- Backbone on a pool robot's clear lid; it joins the lid to its hinge.
- Datum: hinge axis, on the lid's middle line.
- Hinge: 4 mm pin, 80 mm long, knurled for 8 mm at one end to hold in its ear. The fixed knuckle fills the middle 61 mm.
- The lid's surface falls from 22 mm below the axis, 3.5 behind it, to 75 below, 150 behind. It is curved across at a 300 mm radius.
- 2.9 mm screws come up through the lid 9.7 behind, 27 to each side.
- A cap, 41 wide, sits 12 mm above the lid from 111 to 154 behind. Its own screw posts pass through this part 133 behind, 10 to each side.
- The user should see the basket through a clear area of at least 50 × 80 mm.
- Hand loads. Folded right back, the lid rests on the control panel through this part.
- Sun, and hours at a time under chlorinated pool water. 20,000 a year.

The lid is thin and clear, so the hinge needs a stiffer member. This is a hollow ASA moulding, open below, 12 mm high with walls of about 2 mm. It follows the lid's curve and is 80 to 86 mm wide for most of its length.

Two ears rise at the front, just outside the knuckle with about 0.5 mm of play. Their 3.95 mm holes grip the pin, so it turns with the lid in the knuckle. The ears are cored from below to avoid sink marks.

A window takes up most of the length. It is 60 × 87 mm at the lid and widens upward, so the basket can be seen from an angle. From straight above, the cap hides the last 6 mm and leaves 60 × 81 mm, with rounded corners. These cut into the 50 × 80 mm asked for: a full 50 mm of width is clear for only about 77 mm. The window's front edge at the lid, corners included, must come 5 mm forward, which makes that about 82 mm.

Two bosses take the front screws from below. At the tail, 7 mm holes let the cap's posts through to stand on the lid. The cap then keeps this end from lifting, but doesn't clamp it: there is 0.15 mm of play above it and as much below. No screw shows from above.

CAD program (FreeCAD, mm):

```python
"""Spine. Grey backbone of the lid, with a window; its ears take the hinge pin.

+y is the front and +z is up. The origin lies on the floor under the robot's middle, so the hinge axis is at y = -19.8, z = 274.6.
The roof is the surface of the lid.
"""

import math
import FreeCAD as App
import Part
from FreeCAD import Vector

UP = Vector(0, 0, 1)
SIDES = (1, -1)  # right, left
C = "corner"  # marks a corner in an outline; between corners it is a smooth curve
THIN = 2.2
DRAFT = 0.6
LEAN = math.tan(math.radians(DRAFT))
PILOT = {2.9: 2.3}  # cored holes for thread-forming screws
BOSS = {2.9: 6}
HINGE_Y = -19.8
HINGE_Z = 274.6
HINGE_D = 4
ROOF_Z, ROOF_Y, ROOF_R_LONG, ROOF_R_CROSS = 260, 60, 470, 300
SPINE_H = 12
SPINE = [(0, -23.3, C), (40.8, -23.3, C), (42, -40), (43, -65), (41.5, -100.5), (37.5, -138), (32.5, -170, C), (0, -170, C)]
WINDOW_TOP = [(0, -31), (22, -32), (33, -36), (37, -47), (36.5, -70), (34.5, -100), (31.5, -130), (26, -140), (0, -141)]
WINDOW_FOOT = [(0, -49.5), (18, -50.5), (27, -53.5), (30, -61), (29.7, -76), (28, -100), (25.3, -128), (21, -136), (0, -137)]


def both(*points):
    """The points and their mirror images on the left."""
    return [(s * p[0], *p[1:]) for s in SIDES for p in points]


def roof(x, y, depth=0):
    """The height of the roof, or of the surface that lies so deep under it."""
    r = ROOF_R_LONG - ROOF_R_CROSS + math.sqrt((ROOF_R_CROSS - depth) ** 2 - x * x)
    return ROOF_Z - ROOF_R_LONG + math.sqrt(r * r - (y - ROOF_Y) ** 2)


SCREWS = {
    "Spine screw": (2.9, 13, 4.5, both((27, -29.5, 245.5))),
    "Pad screw": (2.9, 16, 7, both((10, -153, 203.5))),
}


def post(root, tip, d, lean=LEAN):
    """A drafted post, d across at its tip."""
    way = tip - root
    return Part.makeCone(d / 2 + way.Length * lean, d / 2, way.Length, root, way)


def bore(mouth, end, d):
    """A cored hole, d across at its mouth."""
    return post(mouth, end, d - 2 * (end - mouth).Length * LEAN)


def rib(x, back, front, root, tip, t):
    """A drafted rib along z between two points of the plan, t thick at its tip."""
    sections = []
    for z, g in ((root, abs(tip - root) * LEAN), (tip, 0)):
        w = t / 2 + g
        corners = [Vector(x - w, back - g, z), Vector(x + w, back - g, z), Vector(x + w, front + g, z), Vector(x - w, front + g, z)]
        sections.append(Part.makePolygon(corners + corners[:1]))
    return Part.makeLoft(sections, True, True)


def seats(name):
    """The heads of the screws of that name."""
    return [Vector(*at) for at in SCREWS[name][3]]


def pilots(name):
    d, length, grip, _ = SCREWS[name]
    return [bore(at + UP * (grip - 0.01), at + UP * (length + 0.7), PILOT[d]) for at in seats(name)]


def bosses(name, height):
    d, _, grip, _ = SCREWS[name]
    return [post(at + UP * (grip + height), at + UP * grip, BOSS[d]) for at in seats(name)]


def whole(half):
    return half + [(-p[0], *p[1:]) for p in half[::-1] if p[0] > 0]


def grown(points, by):
    """A clockwise outline moved outward."""
    out = []
    for a, p, b in zip(points[-1:] + points, points, points[1:] + points[:1]):
        n, m = (Vector(u[1] - v[1], v[0] - u[0], 0).normalize() for u, v in ((a, p), (p, b)))
        step = (n + m) * (by / (1 + n.dot(m)))
        out.append((p[0] + step.x, p[1] + step.y))
    return out


def curves(outline, points):
    """A closed ring of curves through points in space, with the corners and the spacing of the outline."""
    count = len(outline)
    steps = [math.dist(outline[k][:2], outline[(k + 1) % count][:2]) for k in range(count)]
    corners = [k for k, p in enumerate(outline) if p[-1] == C]
    if not corners:
        spline = Part.BSplineCurve()
        spline.interpolate(Points=points, PeriodicFlag=True, Parameters=[math.fsum(steps[:k]) for k in range(count + 1)])
        return [spline]
    ring = []
    for a, b in zip(corners, corners[1:] + [count]):
        run = [points[k % count] for k in range(a, b + 1)]
        if len(run) == 2:
            ring.append(Part.LineSegment(*run).toBSpline())
        else:
            spline = Part.BSplineCurve()
            spline.interpolate(Points=run, Parameters=[math.fsum(steps[a:k]) for k in range(a, b + 1)])
            ring.append(spline)
    return ring


def contour(half, z, grow=0):
    outline = whole(half)
    return curves(outline, [Vector(x, y, z) for x, y in grown(outline, grow)])


def draped(half, depth, grow=0):
    """The outline laid on the roof, or so deep under it."""
    outline = whole(half)
    return curves(outline, [Vector(x, y, roof(x, y, depth)) for x, y in grown(outline, grow)])


def funnel(top, foot, high, low, grow=0, flare=0):
    """A column whose wall runs from one outline, high under the roof, to another, low under it."""
    rings = [contour(top, 300, grow), draped(top, high, grow), draped(foot, low, grow + flare), contour(foot, 120, grow + flare)]
    walls = [a.makeRuledSurface(b).toShape() for upper, lower in zip(rings, rings[1:]) for a, b in zip(upper, lower)]
    ends = [Part.Face(Part.Wire([c.toShape() for c in ring])) for ring in (rings[0], rings[-1])]
    skin = Part.makeCompound(walls + ends)
    skin.sewShape()
    shell = skin.Shells[0]
    if shell.Volume < 0:
        shell.reverse()
    return Part.Solid(shell)


def under_roof(depth):
    grid = [[Vector(x, y, roof(x, y, depth)) for y in range(-225, 200, 30)] for x in range(-170, 171, 34)]
    surface = Part.BSplineSurface()
    surface.interpolate(grid)
    return surface.toShape().extrude(Vector(0, 0, -170))


spine = funnel(SPINE, SPINE, -SPINE_H - 2, 2, -0.8, 0.9).common(under_roof(-SPINE_H))
spine = spine.cut(funnel(WINDOW_TOP, WINDOW_FOOT, -SPINE_H - 0.5, -0.8))
hollow = funnel(SPINE, SPINE, -SPINE_H - 2, 2, -2.8, 0.9).common(under_roof(THIN - SPINE_H))
hollow = hollow.cut(funnel(WINDOW_TOP, WINDOW_FOOT, 1.5 - SPINE_H, 1.2, 1.2))
spine = spine.cut(hollow)

for s in SIDES:
    x = s * 35.5 - 5
    left, right = Vector(x, HINGE_Y - 4.1, HINGE_Z), Vector(x, HINGE_Y + 4.1, HINGE_Z)
    arc = Part.Arc(right, Vector(x, HINGE_Y, HINGE_Z + 4.1), left).toShape()
    sides = Part.makePolygon([left, Vector(x, HINGE_Y - 4.7, 248), Vector(x, HINGE_Y + 4.5, 248), right])
    ear = Part.Face(Part.Wire([arc] + sides.Edges)).extrude(Vector(10, 0, 0))
    ear = ear.common(rib(s * 35.5, -26, -13, 245, HINGE_Z + 5, 8.8))
    ear = ear.cut(rib(s * 35.5, HINGE_Y - 2.2, HINGE_Y + 2.2, 245, HINGE_Z + 1, 4.4))
    spine = spine.fuse(ear)

# the underside follows the roof
spine = spine.cut(under_roof(-0.15))
spine = spine.cut(Part.makeCylinder((HINGE_D - 0.05) / 2, 90, Vector(-45, HINGE_Y, HINGE_Z), Vector(1, 0, 0)))

boss_top = under_roof(1 - SPINE_H)
for boss in bosses("Spine screw", 16):
    spine = spine.fuse(boss.common(boss_top))
for hole in pilots("Spine screw") + [Part.makeCylinder(3.5, 30, at, UP) for at in seats("Pad screw")]:
    spine = spine.cut(hole)

result = spine.removeSplitter()
Part.show(result)
```
